Inside a circuit breaker, a lever carries the handle and stretches two springs that snap the contacts over. Required: 20,000 a year, each for 8,000 operations.

Axes at its pivot, turning with the lever: x across, y toward on, z toward the handle, mm.

- Two 6 mm pivots, one in each side frame. The frames' inner faces are at x = ±27.4.
- Springs, 13.8 in outside diameter, hang at x = ±18 from hooks of 2.7 wire at y = 7, z = 54. Each pulls with up to 330 N toward the pivot.
- The handle sits on a flat at z = 54, from y = -8 to 19, with a 4.8 peg at y = 7.
- A 6 mm reset pin crosses at y = 27.3, z = 37.6.
- End stops: at on, a 7.9 mm sleeve centred on (19.3, 27.5) in y, z; past off, 6.5 mm pegs centred on (-11.3, 26).
- A hand may push with 250 N, 98 from the pivot.

The lever has to straddle both springs and still fit between the frames. The springs reach x = 24.9 and the frames start at 27.4, which leaves 2.5 mm for each cheek. I fold a channel from 2 mm sheet in a progressive die and zinc plate it.

The bridge carries the handle and the spring hooks. Each hook has two 5.5 mm holes, which leave 27 - 11 = 16 mm of width. Taken as simply supported, the bridge sees 330 × 8.2 / (16 × 2² / 6) = 254 MPa. Soft deep-drawing sheet yields at 240 MPa or less, so I use S355.

The cheeks' straight edges are the stop faces: y = 15.3 meets the sleeve and y = -8 the pegs. Between them the cheek is 23.3 mm wide. A 250 N push against the on stop gives 250 × 70.5 / 2 = 8,800 Nmm in each cheek, or 49 MPa.

An ear on each cheek reaches forward to hold the reset pin. A 5 mm hole in the bridge takes the handle's peg.

The part in OpenSCAD (millimetres):

```openscad
/* Lever, about its pivot. The program's x, y and z are the brief's y, z and x. */

$fn = 96;

LEVER_AT = [-8, 48];
CRADLE_AT = [19, 68];
ON = 18.5;
STEEL_T = 2;
HOLE = 6.1;
SLEEVE_D = 5 / 16 * 25.4;
SPRING_X = 18;
LEVER_IN = 25.2;
LEVER_TOP = 54;
LEVER_U = [-8, 19];
LEVER_R = 1.6;
HOOK_U = 7;
HOOK_HOLE = 5.5;
HOOK_SPAN = 9.2;
PEG_D = 5;
RESET_R = 46.5;
RESET_ANGLE = 36;

ORIGIN = [0, 0];
EPS = 0.01;

function toward(p, length, angle) = p + length * [cos(angle), sin(angle)];
function bearing(p, q) = atan2(q[1] - p[1], q[0] - p[0]);
function turned(p, about, angle) = toward(about, norm(p - about), bearing(about, p) + angle);

function xy(p) = [p[0], p[1]];
function unit(v) = v / norm(v);

// Points of the arc that rounds corner b, between its neighbours a and c.
function rounded(a, b, c, r, steps = 24) =
    let (
        u = unit(a - b),
        v = unit(c - b),
        half = acos(u * v) / 2,
        centre = b + unit(u + v) * r / sin(half),
        start = bearing(centre, b + u * r / tan(half)),
        sweep = sign(cross(v, u)) * (180 - 2 * half)
    )
    [for (i = [0:steps]) toward(centre, r, start + sweep * i / steps)];

// A polygon; a corner's third number is its radius.
module outline(corners) {
    n = len(corners);
    polygon([
        for (i = [0:n - 1])
            let (b = corners[i])
            each len(b) == 3
                ? rounded(xy(corners[(i + n - 1) % n]), xy(b), xy(corners[(i + 1) % n]), b[2])
                : [b]
    ]);
}

module holes(d, places)
    for (p = places) translate(p) circle(d = d);

// A rounded rectangle that hangs from the x axis.
module hanging(width, height, r)
    translate([0, -height / 2])
        offset(r = r) square([width - 2 * r, height - 2 * r], center = true);

// A channel of sheet along x, its web's outer face at y = 0.
module fold(inside, t, r)
    rotate([0, 90, 0])
        linear_extrude(height = 200, center = true)
            difference() {
                hanging(2 * (inside + t), 200, r + t);
                translate([0, -t]) hanging(2 * inside, 200, r);
            }

// A round hole down through the web.
module web_hole(d)
    translate([0, EPS, 0])
        rotate([90, 0, 0]) cylinder(d = d, h = STEEL_T + 2 * EPS);

rear = LEVER_U[0];
front = LEVER_U[1];
reset = toward(ORIGIN, RESET_R, 90 - RESET_ANGLE);
x = reset[0];
y = reset[1];
stop = turned(CRADLE_AT - LEVER_AT, ORIGIN, ON);
edge = stop[0] - SLEEVE_D / 2;

module lever()
    difference() {
        intersection() {
            linear_extrude(height = 2 * (LEVER_IN + STEEL_T + EPS), center = true)
                difference() {
                    outline([
                        [rear, LEVER_TOP],
                        [rear, -7, 7],
                        [edge, -7, 7],
                        [edge, y - 5.8, 3],
                        [x + 6, y - 5.8, 5],
                        [x + 6, y + 5, 5],
                        [front, LEVER_TOP - 6, 2],
                        [front, LEVER_TOP]
                    ]);
                    holes(HOLE, [ORIGIN, reset]);
                }
            translate([HOOK_U, LEVER_TOP, 0]) fold(LEVER_IN, STEEL_T, LEVER_R);
        }
        translate([HOOK_U, LEVER_TOP, 0]) {
            web_hole(PEG_D);
            for (u = [-1, 1] * HOOK_SPAN / 2, z = [-1, 1] * SPRING_X)
                translate([u, 0, z]) web_hole(HOOK_HOLE);
        }
    }

lever();
```
